Floor of a motor's terminal box, 2,000 a year. Datum: centre of the box; x right, y rearward, heights from your underside.

- Below: a motor pad 70 × 32 centred at (0, 27), M4 threads at 56 × 16, cable passages of 16 at (−15, 27) and 14 at (16.5, 27), each with a grommet for a 1.5 panel. An earth stud, 8 across flats, rises at (1.5, 19). Elsewhere the motor is only 1.5 below you.
- Above: a frame 102 × 88, inside width 94, with M4 threads at (±44, ±37).
- Sponge gaskets on both sides, 2 thick, to be held at 1.3.
- Inside: a terminal strip on M3 screws at (−29, 4) and (−16, 4), and two plug sockets on M3 screws at (22.5, −6) and (37, −6), all seated at 17.

Coolant splashes; the base must be earthed.

Posts, feet and recesses on one plate call for pressure die casting, in A380. Only the four M3 threads are drilled and tapped afterwards.

The plate is 4 mm thick and 101 by 87 mm, 0.5 mm inside the frame. With 1.5 mm of air below, no head may stand out, so the frame's four screws sit in countersinks from underneath. Feet 1.3 mm high round all eight screws stop the gaskets at their squeeze.

Round the two passages the plate is recessed from below to 1.5 mm, which the grommets grip. A 10 mm hole lets the earth stud through untouched. Posts 13 mm high and 7 mm across at the top bring strip and sockets to 17 mm. Two ribs centre the base sideways in the frame; they taper, so where the frame begins, 1.3 mm up, the play is 0.7 mm a side. Serrated washers under the heads of the four pad screws cut through the paint and earth the base to the motor. The frame's countersinks stay free of paint, so those screws carry the earth on.

The part in FreeCAD (millimetres):

```python
"""Box base."""

import math
import FreeCAD as App
import Part
from FreeCAD import Vector

CORE_DRAFT = 3
GASKET_GAP = 1.3
FOOT_D = 6.8
M4_CLEAR = 4.5
BOX_W = 102
BOX_L = 88
BOX_R = 4
BOX_Z = 195
BASE_T = 4
BASE_INSET = 0.5
BOX_WALL = 4
BOX_CORE_DRAFT = 1.5
POST_INSET = 7
POST_SPOTS = [(i * (BOX_W / 2 - POST_INSET), j * (BOX_L / 2 - POST_INSET)) for i in (-1, 1) for j in (-1, 1)]
RAIL_W, RAIL_L, RAIL_H, RAIL_PLAY = 2.5, 56, 3, 0.5
PAD_Z = 222
PAD_PITCH = (56, 16)
PAD_AT = PAD_Z - BOX_Z
PAD_SPOTS = [(i * PAD_PITCH[0] / 2, j * PAD_PITCH[1] / 2) for i in (-1, 1) for j in (-1, 1)]
PASSAGES = [(-15, 16, 21), (16.5, 14, 18)]  # power and signal: x, hole, grommet's flange
GROMMET_PANEL = 1.5
GLAND_X = -22.5
STRIP_AT, STRIP_POST_H, STRIP_POST_D, STRIP_THREAD = 4, 13, 7, 9  # y of the terminal strip's screws; height, top diameter and thread of all four posts
STRIP_PITCH = 13
STRIP_SPOTS = [(GLAND_X + i * STRIP_PITCH / 2, STRIP_AT) for i in (-1, 1)]
EARTH_AT = (1.5, 19)
EARTH_HOLE = 10
COUPLERS, COUPLER_AT = [(14, 3), (30.5, 1)], -6  # resolver and thermal switches: x, pairs of poles
COUPLER_PITCH = 2
COUPLER_LUG = 3.5
COUPLER_SPOTS = [(x + (pairs + 2) * COUPLER_PITCH / 2 + COUPLER_LUG, COUPLER_AT) for x, pairs in COUPLERS]
PITCH = {2.5: 0.45, 3: 0.5, 4: 0.7, 5: 0.8, 6: 1, 10: 1.5, 12: 1.75}
TAP_DRILL = {2.5: 2.05, 3: 2.5, 4: 3.3, 5: 4.2, 6: 5, 10: 8.5}


def tan(degrees):
    return math.tan(math.radians(degrees))


def drill_depth(d, thread):
    """Full-diameter depth of the tap drill under a thread of that length."""
    return thread + 3 * PITCH[d]


def rounded_rectangle(width, length, r, z):
    """A wire centred on the z axis."""
    x, y = width / 2, length / 2
    up = Vector(0, 0, 1)
    return Part.Wire([
        Part.makeLine(Vector(x, r - y, z), Vector(x, y - r, z)),
        Part.makeCircle(r, Vector(x - r, y - r, z), up, 0, 90),
        Part.makeLine(Vector(x - r, y, z), Vector(r - x, y, z)),
        Part.makeCircle(r, Vector(r - x, y - r, z), up, 90, 180),
        Part.makeLine(Vector(-x, y - r, z), Vector(-x, r - y, z)),
        Part.makeCircle(r, Vector(r - x, r - y, z), up, 180, 270),
        Part.makeLine(Vector(r - x, -y, z), Vector(x - r, -y, z)),
        Part.makeCircle(r, Vector(x - r, r - y, z), up, 270, 360),
    ])


def drafted_block(width, length, r, height, draft):
    """A block with rounded corners on z = 0 that narrows upwards."""
    inset = height * tan(draft)
    return Part.makeLoft([
        rounded_rectangle(width, length, r, 0),
        rounded_rectangle(width - 2 * inset, length - 2 * inset, r - inset, height),
    ], True, True)


def tapped(d, thread):
    """The room of a blind tapped hole below z = 0."""
    r, depth = TAP_DRILL[d] / 2, drill_depth(d, thread)
    down = Vector(0, 0, -1)
    return Part.makeCylinder(d / 2, thread, Vector(0, 0, 0), down).multiFuse([
        Part.makeCylinder(r, depth - thread, Vector(0, 0, -thread), down),
        Part.makeCone(r, 0, r * tan(20), Vector(0, 0, -depth), down),
    ])


def countersunk(thickness):
    """The room of a cast hole for an ISO 10642 M4 screw, above z = 0."""
    r = M4_CLEAR / 2
    head = 4.42 - r
    return Part.makeCone(4.5, r + 0.08, head).fuse(
        Part.makeCone(r + 0.08, r, thickness - head, Vector(0, 0, head)))


def foot(way):
    """A gasket's stop on a face at z = 0, standing up (way 1) or down (-1)."""
    return Part.makeCone(FOOT_D / 2, FOOT_D / 2 - 0.05, GASKET_GAP, Vector(0, 0, 0), Vector(0, 0, way))


def rails(height_in_frame):
    """Two ribs that centre the base or the lid in the frame."""
    x = BOX_W / 2 - BOX_WALL - height_in_frame * tan(BOX_CORE_DRAFT) - RAIL_PLAY - RAIL_W / 2
    rail = drafted_block(RAIL_W, RAIL_L, 1, RAIL_H, 10)
    return [rail.translated(Vector(i * x, 0, 0)) for i in (-1, 1)]


def box_base_casting():
    base = drafted_block(BOX_W - 2 * BASE_INSET, BOX_L - 2 * BASE_INSET, BOX_R - BASE_INSET, BASE_T, 2)
    ribs = [rail.translated(Vector(0, 0, BASE_T)) for rail in rails(0)]
    posts = [Part.makeCone(STRIP_POST_D / 2 + STRIP_POST_H * tan(2), STRIP_POST_D / 2, STRIP_POST_H, Vector(x, y, BASE_T))
             for x, y in STRIP_SPOTS + COUPLER_SPOTS]
    base = base.multiFuse(ribs + posts).removeSplitter()

    # feet of the rails and posts, without the rim of the base
    roots = [e for e in base.Edges
             if abs(e.CenterOfMass.z - BASE_T) < 1e-3
             and abs(e.CenterOfMass.x) < BOX_W / 2 - 3
             and abs(e.CenterOfMass.y) < BOX_L / 2 - 3]
    base = base.makeFillet(0.6, roots)

    feet = [foot(1).translated(Vector(x, y, BASE_T)) for x, y in POST_SPOTS]
    feet += [foot(-1).translated(Vector(x, PAD_AT + y, 0)) for x, y in PAD_SPOTS]
    base = base.multiFuse(feet).removeSplitter()

    holes = [Part.makeCone(EARTH_HOLE / 2 + BASE_T * tan(CORE_DRAFT), EARTH_HOLE / 2, BASE_T, Vector(*EARTH_AT, 0))]
    holes += [countersunk(BASE_T + GASKET_GAP).translated(Vector(x, y, 0)) for x, y in POST_SPOTS]
    holes += [Part.makeCone(M4_CLEAR / 2 + 0.1, M4_CLEAR / 2, BASE_T + GASKET_GAP, Vector(x, PAD_AT + y, -GASKET_GAP))
              for x, y in PAD_SPOTS]
    for x, hole, flange in PASSAGES:
        panel = BASE_T - GROMMET_PANEL
        seat = Part.makeCone(flange / 2 + 1, flange / 2 + 0.7, panel, Vector(x, PAD_AT, 0))
        seat = seat.makeFillet(0.8, [e for e in seat.Edges if abs(e.CenterOfMass.z - panel) < 1e-3])
        neck = Part.makeCone(hole / 2 + 0.08, hole / 2, GROMMET_PANEL, Vector(x, PAD_AT, panel))
        holes.append(seat.fuse(neck))
    return base.cut(holes)


base = box_base_casting()
base = base.cut([tapped(3, STRIP_THREAD).translated(Vector(x, y, BASE_T + STRIP_POST_H))
                 for x, y in STRIP_SPOTS + COUPLER_SPOTS])

result = base
Part.show(result)
```
